The sliding half of a snowmobile's belt pulley is guided on a steel post by two equal bearings, one at each end of the group.

- Post: hardened and ground, 37.78 mm.
- Housings: aluminium, bored 43 mm, with a 39.5 mm shoulder at one end and a snap ring 16.2 mm from it.
- Running clearance 0.1 to 0.25 mm on diameter after fitting.
- Motion: 28.5 mm of sliding with 46 degrees of turn, many times an hour.
- Load: about 3,200 N sideways at launch. One bearing then has only some 9.5 mm of its length on the post.
- No lubricant; belt dust, water, −30 to 100 °C.
- 24,000 a year.

With no grease allowed, I use a dry-running bearing grade of phenolic laminate, turned from tube. The outside is 43.09 mm, a light press fit in the 43 mm bore. The bore is turned to 38.00 mm and closes by about the same 0.09 mm when pressed in, which leaves 0.13 mm on the post.

The length is 16 mm, so the snap ring drops into its groove with 0.2 mm to spare. Under 3,200 N the fully covered bush carries about 3,200 / (38 x 15) = 5.6 MPa; the partly covered one carries about 9 MPa, and that is where I'd look for wear. All edges have 0.5 mm chamfers, to start the press fit and to pass over the post's end.

CAD program (CadQuery, mm):

```python
"""Bush."""

import cadquery as cq

BORE_D = 43
POST_D = 38
BUSH_L, BUSH_TIGHT, EDGE = 16, 0.09, 0.5
outer = BORE_D + BUSH_TIGHT
bore = POST_D
length = BUSH_L
edge = EDGE

result = (
    cq.Workplane("XY")
    .circle(outer / 2)
    .circle(bore / 2)
    .extrude(length)
    .edges("%CIRCLE")
    .chamfer(edge)
)
```
